Between the deck of a robot's floor frame and its outermost tube is an open bay where a foot could go through. Close it.

- Measured from the robot's centre, the deck's edge is 380 mm out, and the outer tube lies from 510 to 570 mm.
- Two more tubes bound the bay at the sides, each from 190 to 250 mm off the centre line.
- All three tubes are 60 mm square with 8 mm corner radii, and their tops are level.
- A fitter of 100 kg may stand anywhere on it.
- It must not rattle or project past the frame.
- 60 a year, for a dry hall.

A flat plate lying on the three tubes closes the bay. The worst load is a fitter at the free edge beside the deck, with 380 mm between the side tubes. Only the 122 mm from the plate's inner edge to the outer tube is free to bend. Taken as a simple strip of that width, 6 mm S235 sees 1,000 x 380 / 4 / 732 = 130 MPa against a yield point of 235 MPa, which is acceptable.

The plate is 484 x 174 mm. It ends 8 mm inside the frame's outline, where the tubes' corner radii begin, so its edge rests on flat metal and leaves a ledge for a weld. It also stays 8 mm off the deck. Two 9 mm holes near the outer corners lie over the outer tube and are filled as plug welds, which hold the plate down away from its edges. Laser cutting makes outline and holes in one operation.

The part in build123d (millimetres):

```python
"""Far cover. The origin is the middle of its underside, 475 mm out from the robot's centre; +Y points outward and +Z up."""

from build123d import *

BOTH = (-1, 1)
CUT = Mode.SUBTRACT
TUBE_R = 8
FRAME_HALF = 250
OUTRIGGER_END = 570
DECK_HALF = 380
DRAIN_D = 9
COVER_T = 6
COVER_PLUG = (195, 67)  # plug welds at the covers' outer corners


def disc(d, *spots, mode=Mode.ADD):
    with Locations(*spots or [(0, 0)]):
        Circle(d / 2, mode=mode)


def cover_outline(side):
    Rectangle(2 * (FRAME_HALF - TUBE_R), OUTRIGGER_END - DECK_HALF - 2 * TUBE_R)
    disc(DRAIN_D, *[(s * COVER_PLUG[0], side * COVER_PLUG[1]) for s in BOTH], mode=CUT)


with BuildPart() as p:
    with BuildSketch():
        cover_outline(1)
    extrude(amount=COVER_T)

result = p.part
```
